A rotary vacuum platform turns on one thin ball bearing, 160 x 176 x 8 mm, and this part keeps the bearing's outer ring down in its stainless housing. Heights count from the bearing's top face. The housing's rim, from 176 to 190 mm across, lies 0.9 mm lower and is brought level by a shim; it has twelve M2.5 threads on 182.5 mm. Inside, a ring 165 mm across turns with the rotor. A gear wheel turns above, with its underside at 4 mm, and its toothed rim, 191.5 mm inside, hangs down around the housing. In use the bearing is pressed away from this part, but when the platform, 14 kg at most, is lifted by its turning flange, the outer ring pulls up with up to 140 N. We bake at 150 C and build 40 a year.

The space is a narrow slot between moving parts, so the clamp is a flat ring, 190 mm outside, 171 mm inside and 3 mm thick. The bore laps 2.5 mm over the bearing's outer ring and keeps 3 mm from the ring that turns inside it. Above, 1 mm remains to the wheel, and around it 0.75 mm to the wheel's rim.

With so little height, the screw heads must be flush. The countersinks for M2.5 go 1.35 mm deep and leave 1.65 mm of metal under them.

Lifting puts 140 / 12 = 12 N on each screw, under 40 with prying. Twelve are there to press the thin ring down evenly, one every 48 mm. As the shim takes up the step to the rim, the underside can stay flat.

The ring is turned from 304 tube, which wastes little metal, then drilled and countersunk on the mill. It expands with the stainless housing in the bake.

CAD program (OpenSCAD, mm):

```openscad
// Outer clamp. Holds the bearing's outer ring in the body

$fn = 96;
eps = 0.01;

SCREW_D = 2.5;
CLEAR = 2.9;
SUNK_HEAD = 2.24;
MAIN_D = 176;
MAIN_LAND = 2.5;
OUTER_CLAMP_T = 3;
OUTER_CLAMP_CIRCLE = 182.5;
OUTER_CLAMP_SCREWS = 12;
BODY_D = 190;


// Places on a bolt circle about z.
module circle_z(d, count, z, start = 0) {
    for (k = [0 : count - 1])
        rotate([0, 0, start + 360 * k / count])
            translate([d / 2, 0, z])
                children();
}

// Sunk along -z from the origin.
module countersunk_hole(d, depth, head_ratio = SUNK_HEAD) {
    head = head_ratio * d;
    rotate_extrude()
        polygon([
            [0, eps],
            [0, -depth - eps],
            [CLEAR / 2, -depth - eps],
            [CLEAR / 2, -(head - CLEAR) / 2],
            [head / 2, 0],
            [head / 2, eps]
        ]);
}

difference() {
    cylinder(d = BODY_D, h = OUTER_CLAMP_T, $fn = 360);
    translate([0, 0, -eps])
        cylinder(r = MAIN_D / 2 - MAIN_LAND, h = OUTER_CLAMP_T + 2 * eps, $fn = 360);
    circle_z(OUTER_CLAMP_CIRCLE, OUTER_CLAMP_SCREWS, OUTER_CLAMP_T, 180 / OUTER_CLAMP_SCREWS)
        countersunk_hole(SCREW_D, OUTER_CLAMP_T);
}
```
